- Seats a flat cable connector on the round upper arm of a robot.
- Datum: the tube's crown under the connector's middle; x along the tube.
- Tube: 74 outside, wall 2 thick, M3 threads at x = ±32.
- Connector: flat underside, body 52 x 28, ears 3 thick reaching 72 over all, with M3 holes at the same places.
- The same two screws should hold both, and the connector must not rock.
- The swinging cable pulls with up to 10 N in any direction.
- The connector should stand as close to the tube as it can.
- Indoor use, in view. Four are needed each year.

One side is flat, the other a 37 mm radius, and the load is only 10 N. At four a year that suits a print in PA12 powder: the hollow needs no form cutter, and nylon does not mark the tube.

The saddle covers the connector's footprint, 72 x 28. It is 2 mm thick at the crown, which keeps the connector low, and grows to 4 toward the sides. The hollow bears on the tube over 24 mm of the width, so the connector cannot rock; the last 2 mm on each side stand clear.

Two 3.4 mm holes at ±32 let the connector's screws pass. With 2 mm of saddle and 3 of ear, an M3 x 8 screw has 3 mm left and goes right through the tube's 2 mm wall, using all its thread.

CAD program (CadQuery, mm):

```python
"""Connector saddle. Seats the arm's connector on the back of the upper arm; x runs along the tube, whose crown is z = 0."""

import cadquery as cq

CLEAR = {1.6: 1.8, 2: 2.4, 2.5: 2.9, 3: 3.4, 4: 4.5, 5: 5.5, 6: 6.6, 8: 9, 12: 12.5}
UPPER_TUBE = (74, 70)
ARM_CONNECTOR = (52, 28, 16)
SADDLE_L = 72
SADDLE_T = 2
SADDLE_SCREWS = [(-32, 0), (32, 0)]


r, (_, w, _) = UPPER_TUBE[0] / 2, ARM_CONNECTOR
tube = cq.Workplane("YZ").center(0, -r).circle(r).extrude(SADDLE_L, both=True)
saddle = (
    cq.Workplane("XY")
    .box(SADDLE_L, w, 2 * SADDLE_T)
    .cut(tube)
    .faces(">Z")
    .workplane(origin=(0, 0, 0))
    .pushPoints(SADDLE_SCREWS)
    .hole(CLEAR[3])
)

result = saddle
```
